Each corner of our small quadcopter's faceted grey body has a round cup on top of the arm's hinge. At the bottom of the cup is the open end of a screw hole. We want a bright silver accent there that hides the hole and suits the facets.

Measured from the cup's floor: the floor is 8.7 mm across and the rim stands 1 mm above it. In the centre is a hole 2.0 mm across and 1.6 mm deep, and below that the screw hole goes on. Propeller blades sweep past about 5.5 mm above the floor. The accent carries no load, but it must stay in through vibration and knocks, and it is never removed. There are four on each aircraft, so 400,000 a year.

An eight-sided cone picks up the body's facets and looks the same from every side of the aircraft. It measures 8.5 mm over its corners, 0.1 mm a side less than the cup's floor, and stands 3.1 mm high, which leaves over 2 mm under the blades.

It is injection moulded in ABS and sprayed silver; ABS takes both paint and glue well. A spigot of 1.94 mm goes into the 2.0 mm hole, with 0.03 mm all round for glue. At 1.4 mm long it stops short of the hole's end, and its tip is bevelled to find its way in.

A solid cone would be thickest at the centre and could sink there as it cools. I therefore hollow the underside round the spigot, which leaves a skin of 0.8 to 1.1 mm. With a solid spigot, though, the centre would still be up to 2.3 mm thick, over twice the skin, and could sink and show under the silver. The spigot therefore has a hole up its middle, 3.4 mm deep from its lower end, which tapers from 0.9 to 0.8 mm so that it slips off its core pin. That leaves a wall of 0.5 to 0.6 mm round the hole, 0.2 mm at the bevelled end, and 1.1 mm at the cone's tip. A 0.3 mm upright land at the foot avoids a knife edge.

CAD program (FreeCAD, mm):

```python
"""Cone. An eight-sided cone on a spigot; z = 0 lies on the cup's floor."""

import math

import FreeCAD as App
import Part
from FreeCAD import Vector

GLUE_GAP = 0.06                                          # on the diameter
CONE_D, CONE_LAND, CONE_H, CONE_TIP_D = 8.5, 0.3, 2.8, 1
SPIGOT_D, SPIGOT_L = 2, 1.4
CORE_D, CORE_END_D, CORE_L = 0.9, 0.8, 3.4               # the hole up the spigot, so that the centre can't sink


def octagon(radius, z):
    """A closed eight-sided wire at height z, with a corner on +x."""
    points = [Vector(radius * math.cos(math.radians(45 * i)), radius * math.sin(math.radians(45 * i)), z) for i in range(8)]
    return Part.makePolygon(points + points[:1])


cone = Part.makeLoft([octagon(CONE_D / 2, CONE_LAND), octagon(CONE_TIP_D / 2, CONE_LAND + CONE_H)], True, True)
land = Part.Face(octagon(CONE_D / 2, 0)).extrude(Vector(0, 0, CONE_LAND))
cone = cone.fuse(land)

# The recess is cut right across, and the spigot stands up to its ceiling
r = (SPIGOT_D - GLUE_GAP) / 2
recess = Part.makeCone(r + 1.9, r + 1, 0.8).fuse(Part.makeCone(r + 1, r, 0.6, Vector(0, 0, 0.8)))
spigot = Part.makeCylinder(r, SPIGOT_L - 0.3 + 1.4, Vector(0, 0, 0.3 - SPIGOT_L))
spigot = spigot.fuse(Part.makeCone(r - 0.3, r, 0.3, Vector(0, 0, -SPIGOT_L)))
core = Part.makeCone(CORE_D / 2, CORE_END_D / 2, CORE_L, Vector(0, 0, -SPIGOT_L))
cone = cone.cut(recess).fuse(spigot).cut(core)

result = cone.removeSplitter()
Part.show(result)
```
